We need a filling neck for the spray tank, which is moulded in HDPE with a 3 mm wall. Use the tank's outer face at the opening as datum; the opening is 106 mm across.

The cap has a 140 × 4 mm internal thread and a flat foam seal, 3 mm thick, from 122 to 141.4 mm across. It is 24 mm deep inside, from the skirt's lower edge to the face behind the seal. A drop-in strainer must sit under the cap: its basket is 98 mm across and its rim 123.5 mm across and 13 mm high. The joint to the tank has to be permanently tight against pesticide. There is no pressure, only splashing and the weight of a filling hose. Sixty a year.

A permanently tight joint to an HDPE tank means welding, and polyethylene welds dependably only to itself, so the neck is HDPE too. At 60 a year I turn it from thick stock; a mould with a threaded cavity would cost too much for so few.

A spigot of 105.6 mm drops 2.5 mm into the 106 mm opening and centres the neck for welding. Above it a 120 mm foot, 10 mm high, rests on the tank. The 140 × 4 thread starts above the foot, so the cap's skirt stays clear of the weld.

The bore is 100 mm, which lets the strainer's basket through. At the top it widens to 124 mm for 14 mm, so the 13 mm rim sits 1 mm below the edge and the cap presses its seal on the neck, not on the strainer. The whole neck stands 34 mm high. Both ends of the thread are chamfered to start the cap easily.

The part in build123d (millimetres):

```python
"""Filler neck."""

from build123d import *

FILL_D = 100
FILL_FOOT_D = 120
FILL_FOOT = 10
FILL_THREAD = 140
FILL_H = 34
FILL_SEAT = (124, 14)
FILL_SPIGOT = (105.6, 2.5)


def outline(points, plane=Plane.XY, corner=0):
    """A polygon as a sketch, with rounded corners."""
    with BuildSketch(plane) as sketch:
        with BuildLine():
            Polyline(*points, close=True)
        make_face()
        if corner:
            fillet(sketch.vertices(), corner)
    return sketch.sketch


def spin(profile, mode=Mode.ADD):
    """Revolves a half section (radius, z) about Z."""
    revolve(outline(profile, Plane.XZ), Axis.Z, mode=mode)


def neck_profile():
    r, foot, bore, seat = FILL_THREAD / 2, FILL_FOOT_D / 2, FILL_D / 2, FILL_SEAT[0] / 2
    spigot, end = FILL_SPIGOT[0] / 2, -FILL_SPIGOT[1]
    outside = [(spigot, end), (spigot, 0), (foot, 0), (foot, FILL_FOOT), (r - 3, FILL_FOOT), (r, FILL_FOOT + 3), (r, FILL_H - 3), (r - 3, FILL_H)]
    inside = [(bore, end), (bore, FILL_H - FILL_SEAT[1]), (seat, FILL_H - FILL_SEAT[1]), (seat, FILL_H)]
    return outside, inside


outside, inside = neck_profile()
with BuildPart() as neck:
    spin(outside + inside[::-1])

result = neck.part
```
